The outer wall of a toy excavator's cab is white and wants a dark trim along its foot, 60,000 a year, pressed on by hand. The wall is flat and 2.6 mm thick. At its foot it runs from 15.4 mm behind the turning axis to 42 mm ahead of it. Its rear edge leans forward: 12.6 mm up, it lies 14.7 mm behind the axis. Heights count from the deck floor.

Two six-sided holes, 2.4 mm across, go through the wall: one 8 mm behind the axis and 6 mm up, the other 12 mm ahead and 4 mm up. The door window's lower edge slopes from 19 mm up at 4 mm ahead to 7.5 mm up at 18 mm ahead, then runs level. A raised door handle starts 26.7 mm ahead and 4.7 mm up. Inside the cab, a seat stands 1.7 mm from the wall.

Window and handle draw most of this outline. The trim is 12.6 mm high at the rear, rises to 17 mm, then slopes down beside the window to a strip 3 mm high that passes 1.7 mm under the door handle. Ahead of the handle it rises again to 6 mm, 1.5 mm below the window, which makes room for a peg.

It is an ABS plate of 1.2 mm, moulded with its back on the parting. Its edges slope at 25° from the draw, so the trim thins toward its rim and offers little to pick at. The upper rear corner lies 14.7 mm behind the axis, flush with the wall's leaning edge. At 15.2 mm the rim would jut 0.5 mm past that edge, where a nail could get behind it.

Three round pegs, 2.48 mm thick, press into 2.4 mm holes: the wall's two, and a third near the front end. They are 3.65 mm long, so each passes through the wall and shows a ring of 2.6 mm on the inside, which keeps the trim from working loose. The pegs stand 1.05 mm into the cab, which leaves 0.65 mm to the seat.

With the first two pegs alone, nothing would hold the last 30 mm of the trim to the wall. A pull of 1 N would lift the tip by about 7 mm, half of it from the bend of a 3 mm strip, 20 mm long, and half from that of the wider part behind it, so a child could bend or snap the strip. The third peg, 36 mm ahead of the axis and 4 mm up, leaves only 6 mm free, and the wall keeps the trim behind it from tipping. This end is twice as high as the strip, so the same pull then lifts the tip by half of 3.5 x (6/20)³, or about 0.05 mm.

The third peg stands in the raised front end because in a strip 3 mm high even a 1.5 mm hole would leave only 0.6 mm of wall below it. Inside the cab its ring clears the windscreen frame by 1.4 mm and the floor plate by 1.2 mm. The wall's designer is asked for the hole: six-sided, 2.4 mm across and right through, 36 mm ahead of the axis and 4 mm up. Without it the trim can't be pressed home.

The part in OpenSCAD (millimetres):

```openscad
// Cab trim.

$fn = 96;

TRIM_PEG = 2.4;
TIGHT = 0.08;  // a pressed peg is this much larger than its socket
RING = 0.2;  // a peg that comes out beyond its socket ends in a ring this much larger
RING_LONG = 0.9;
LEAD = 0.3;  // lead-in chamfers
CATCH_PLAY = 0.15;
BODY_FRONT = -16;
CAB_THICK = 2.6;
CAB_REAR = BODY_FRONT + 0.6;
CAB_NOSE = 42;
CAB_TRIM = [
    [CAB_REAR, 0], [CAB_NOSE, 0], [CAB_NOSE, 6], [35, 6],
    [33, 3], [22, 3], [3, 17], [CAB_REAR + 0.7, 12.6]
];
CAB_TRIM_THICK = 1.2;
CAB_TRIM_PEGS = [[-8, 6], [12, 4], [36, 4]];  // the third holds the front end
eps = 0.01;

// The inward normal of an edge of an anticlockwise outline.
function inward(a, b) = [a.y - b.y, b.x - a.x] / norm(b - a);

// An anticlockwise outline with each edge moved inward by d, its corners kept sharp.
function inset(shape, d) = [
    for (i = [0 : len(shape) - 1])
        let (
            n = len(shape),
            m1 = inward(shape[(i + n - 1) % n], shape[i]),
            m2 = inward(shape[i], shape[(i + 1) % n])
        )
        shape[i] + d * (m1 + m2) / (1 + m1 * m2)
];

// An anticlockwise outline extruded down from z = 0, narrowing by the draft on its way.
module pad(shape, thick, angle) {
    n = len(shape);
    polyhedron(
        points = concat(
            [for (p = shape) [p.x, p.y, 0]],
            [for (p = inset(shape, thick * tan(angle))) [p.x, p.y, -thick]]
        ),
        faces = concat(
            [[for (i = [n - 1 : -1 : 0]) i]],
            [[for (i = [0 : n - 1]) n + i]],
            [for (i = [0 : n - 1]) let (j = (i + 1) % n) [i, j, n + j, n + i]]
        )
    );
}

// A pressed peg whose ring comes out behind the wall that grips it. The ring is ramped both ways, so that it strips from the mould.
module ringed_peg(socket_size, start, end) {
    r = (socket_size + TIGHT) / 2;
    ring = (socket_size + RING) / 2;
    back = end - RING_LONG;
    crest = end - RING_LONG + LEAD;
    rotate_extrude()
        polygon([[0, start], [r, start], [r, back], [ring, crest], [r - LEAD, end], [0, end]]);
}

union() {
    pad(CAB_TRIM, CAB_TRIM_THICK, 25);
    for (at = CAB_TRIM_PEGS)
        translate(at)
            ringed_peg(TRIM_PEG, -eps, CAB_THICK + CATCH_PLAY + RING_LONG);
}
```
